A pico projector is to sit on the right side of a robot's spherical head, in a housing of its own.

Datum: the sphere's centre; x to the robot's left, y to the rear, z up, in mm.

- Sphere: 128 radius, 3 thick. On its right side it has 6 mm holes along x at (y, z) = (20, -1) and (0, -40), and a 25 mm cable hole at (31, -20).
- Projector: 64 high, 56 deep, up to 20 thick, 90 g, centred on y = 31, z = -36; its outer side at x = -144. M3-size ears on a 55 × 47 pattern, 8 mm inward of x = -145.
- Lens barrel: 15.6 mm, looking forward at x = -133, z = -55.
- Infrared window: 11.6 mm body, facing outward at y = 36, z = -24.
- The projector gives off 8 W; its blower draws air from below.
- The robot's shoulders lie at z = -104.

100 a year, indoors.

The housing must fit a sphere on one side and hold a module on the other. PA12 printing forms both in one piece, with no tool for 100 a year; it is filled and painted.

It is a box with 3 mm walls, 68 mm deep and 76 mm high, that reaches to x = -148. That leaves 3 mm between its walls and the projector above, below, in front and behind, except at the pegs, and 1 mm on the outer side. The open side is cut to the sphere's surface and glued to it. Two 5.6 mm pegs enter the 6 mm holes and set its position.

Fully round pegs would stand 2.8 mm in from the walls and leave the projector only 0.2 mm. Printing scatters by about 0.3 mm, so the projector might not go in. Each peg therefore has a flat 1 mm deep along its whole length, below on the upper peg and behind on the lower one. That leaves 1.2 mm, and the rest of the peg's round still sets the position.

Four bosses, 8 mm high, carry the ears; thread-forming screws bite into 2.3 mm holes. The lens looks out through a 16 mm hole in front, the infrared window through a 12 mm hole in the side.

Air enters by six slots below and leaves by six behind, each 4 × 24 mm, 576 mm² a set. Taking away 8 W with 10 K of warming needs about 0.7 l/s, or 1.2 m/s in the slots, which suits a small blower.

The part in CadQuery (millimetres):

```python
"""Projector pod."""

import math
import cadquery as cq

WALL = 3
BOND = 0.1
PILOT = 2.3  # for 2.9 thread-forming screws
BALL_R = 128
EAR_X, EAR_Y, EAR_Z, EAR_LENS, EAR_KNOB = -148, (-3, 65), (-74, 2), (-133, -55), (36, -24)  # the projector's pod, from the sphere's centre
EAR_PEGS = [(20, -1), (0, -40)]
PROJECTOR_HOLES = [(x, y) for x in (-27.5, 27.5) for y in (-23.5, 23.5)]
PROJECTOR_BOSS = 8
EAR_PEG_HOLE = 6
PEG_PLAY = 0.4
PEG_FLAT = 1.8  # from a peg's axis, which lies in a wall's inner face, to its flat


def block(x0, x1, y0, y1, z0, z1):
    """A box between the given faces."""
    return cq.Workplane("XY", origin=(x0, y0, z0)).box(x1 - x0, y1 - y0, z1 - z0, centered=False)


PROJECTOR_SEAT = cq.Plane(
    origin=(EAR_X + WALL, sum(EAR_Y) / 2, sum(EAR_Z) / 2), xDir=(0, 0, 1), normal=(1, 0, 0)
)


def make_projector_pod():
    pod = (
        block(EAR_X, -60, *EAR_Y, *EAR_Z)
        .edges("<X or |X")
        .fillet(5)
        .cut(block(EAR_X + WALL, -50, EAR_Y[0] + WALL, EAR_Y[1] - WALL, EAR_Z[0] + WALL, EAR_Z[1] - WALL))
        .cut(cq.Workplane("XY").sphere(BALL_R + BOND))
    )
    for y, z in EAR_PEGS:
        length = -EAR_X - WALL - math.sqrt(BALL_R ** 2 - y ** 2 - z ** 2)
        pod = pod.union(
            cq.Workplane("YZ", origin=(EAR_X + 2 * WALL, y, z))
            .circle((EAR_PEG_HOLE - PEG_PLAY) / 2)
            .extrude(length)
        )
    inset = WALL + PEG_FLAT  # the projector's way in, which cuts the pegs' flats
    pod = pod.cut(
        block(EAR_X + WALL + 1, -50, EAR_Y[0] + inset, EAR_Y[1] - inset, EAR_Z[0] + inset, EAR_Z[1] - inset)
    )

    seat = cq.Workplane(PROJECTOR_SEAT)
    bosses = seat.pushPoints(PROJECTOR_HOLES).circle(7 / 2).extrude(PROJECTOR_BOSS)
    pilots = (
        seat.workplane(offset=-1)
        .pushPoints(PROJECTOR_HOLES)
        .circle(PILOT / 2)
        .extrude(PROJECTOR_BOSS + 1)
    )
    pod = pod.union(bosses).cut(pilots)

    lens = cq.Workplane("XZ", origin=(EAR_LENS[0], EAR_Y[0], EAR_LENS[1])).circle(16 / 2).extrude(-WALL)
    knob = cq.Workplane("YZ", origin=(EAR_X, *EAR_KNOB)).circle(12 / 2).extrude(WALL)
    pod = pod.cut(lens).cut(knob)

    for step in range(12, 60, 8):  # air enters below and leaves behind
        pod = pod.cut(
            block(EAR_X + 8, EAR_X + 32, EAR_Y[0] + step, EAR_Y[0] + step + 4, EAR_Z[0], EAR_Z[0] + WALL)
        ).cut(
            block(EAR_X + 8, EAR_X + 32, EAR_Y[1] - WALL, EAR_Y[1], EAR_Z[1] - step, EAR_Z[1] - step + 4)
        )
    return pod


result = make_projector_pod()
```
